Design the member that joins the front and rear of a child's balance tricycle and carries its seat. Datum: the rear axle line, 125 mm above the floor.
- Rear: a 30 mm cross tube on the datum.
- Front: a 32 mm head tube, leaning back 21°. Its axis starts at the front wheel's centre, 700 mm ahead and 1 mm below the datum, and the tube spans 172 to 279 mm up that axis.
- The 250 mm front wheel steers 75° each way. A stop screw, 26 mm behind the steering axis, needs room up to 202 mm.
- Seat tube: 30 mm, leaning back 10°, its axis 334 mm ahead. Its 25.4 mm post must be able to sink 2 mm past your centreline there.
- Push rod socket: 25 mm, 279 mm ahead.

Keep the seat low, with 95 mm free above the floor. Load: 300 N, 291 mm ahead of the datum. Outdoor use; 400 a year.

The seat wants a low tube and the head tube a high one, so the tube runs low from the cross tube, climbs behind the front wheel and meets the head tube near its middle. About 49 mm stays free between tube and tyre.

I take 28 × 2 mm mild steel. The load enters through the seat tube and bends the main tube there with 300 × 409 / 700 × 334 = 58.5 Nm, which is 59 MPa in the plain tube. Both bends have a 95 mm radius, over three diameters, which a mandrel bender makes without wrinkles, and 95 mm of straight between them lets it clamp. The ends are coped to the 32 and 30 mm tubes.

The post needs a 25.5 mm bore through the top wall, down to 2 mm past the centreline. It also thins the side walls to about 1.25 mm, so this notch is the weak place and must be load tested. The bore is drilled and reamed after welding, in line with the seat tube, and a 5 mm hole underneath drains it. But the tube falls 1° to the rear, 6 mm from that hole to the cross tube, which closes its end, so water that runs past the hole would stay there and rust the tube from inside. A second 5 mm hole underneath, 20 mm ahead of the datum, lets it out; its edge lies 13 mm from the tube's end, clear of the weld.

The part in CadQuery (millimetres):

```python
"""Main tube. The seat post's bore runs on to its middle and drains through its underside, as does the closed rear end."""

import math
import cadquery as cq


def sin(a): return math.sin(math.radians(a))


def cos(a): return math.cos(math.radians(a))


def tan(a): return math.tan(math.radians(a))


WHEELBASE = 700
RAKE = 21
SEAT_LEAN = 10
MAIN_SLOPE = 1
NOSE_DROP = 0.9
VENT_D = 5
DRAIN_X = -20  # the rear end's drain hole, close to the cross tube
REAM_STOCK = 0.25
MAIN = (28, 2)
CROSS = (30, 2.5)
HEAD = (32, 2)
SEAT_TUBE = (30, 2.25)
MAIN_R, NECK_AT, KNEE, ANKLE_X, MAIN_DROP = 95, 227, (-571, 175), -499, 0.5  # x and height above the axles
MAIN_PATH = [(NECK_AT * sin(RAKE) - WHEELBASE, NECK_AT * cos(RAKE) - NOSE_DROP), KNEE, (ANKLE_X, -ANKLE_X * tan(MAIN_SLOPE) - MAIN_DROP), (0, -MAIN_DROP)]
SEAT_TUBE_X = -334
POST_FOOT = -2
POST_SEAT = cq.Location(
    cq.Plane(
        origin=(SEAT_TUBE_X * cos(MAIN_SLOPE), 0, -SEAT_TUBE_X * sin(MAIN_SLOPE) - MAIN_DROP),
        xDir=(cos(SEAT_LEAN), 0, -sin(SEAT_LEAN)),
        normal=(sin(SEAT_LEAN), 0, cos(SEAT_LEAN)),
    )
)

corners = [cq.Vector(x, 0, z) for x, z in MAIN_PATH]
path = cq.Wire.makePolygon(corners).fillet(MAIN_R)
d, wall = MAIN
tube = (
    cq.Workplane(cq.Plane(origin=corners[0], xDir=(0, 1, 0), normal=corners[1] - corners[0]))
    .circle(d / 2)
    .circle(d / 2 - wall)
    .sweep(path)
)

head = (
    cq.Workplane(cq.Plane(origin=corners[0], xDir=(0, 1, 0), normal=(sin(RAKE), 0, cos(RAKE))))
    .circle(HEAD[0] / 2)
    .extrude(50, both=True)
)
cross = cq.Workplane("XZ").circle(CROSS[0] / 2).extrude(50, both=True)

r = SEAT_TUBE[0] / 2 - SEAT_TUBE[1]
drill, end = r - REAM_STOCK / 2, POST_FOOT - 0.5
bore = (
    cq.Workplane("XZ")
    .polyline([(0, MAIN[0]), (r, MAIN[0]), (r, POST_FOOT), (drill, POST_FOOT), (drill, end), (0, end - drill / tan(59))])
    .close()
    .revolve(360, (0, 0, 0), (0, 1, 0))
)
vent = cq.Workplane("XY").circle(VENT_D / 2).extrude(-MAIN[0])

result = (
    tube.cut(head)
    .cut(cross)
    .cut(cq.Workplane(obj=bore.val().moved(POST_SEAT)))
    .cut(cq.Workplane(obj=vent.val().moved(POST_SEAT)))
    .cut(vent.translate((DRAIN_X, 0, 0)))
)
```
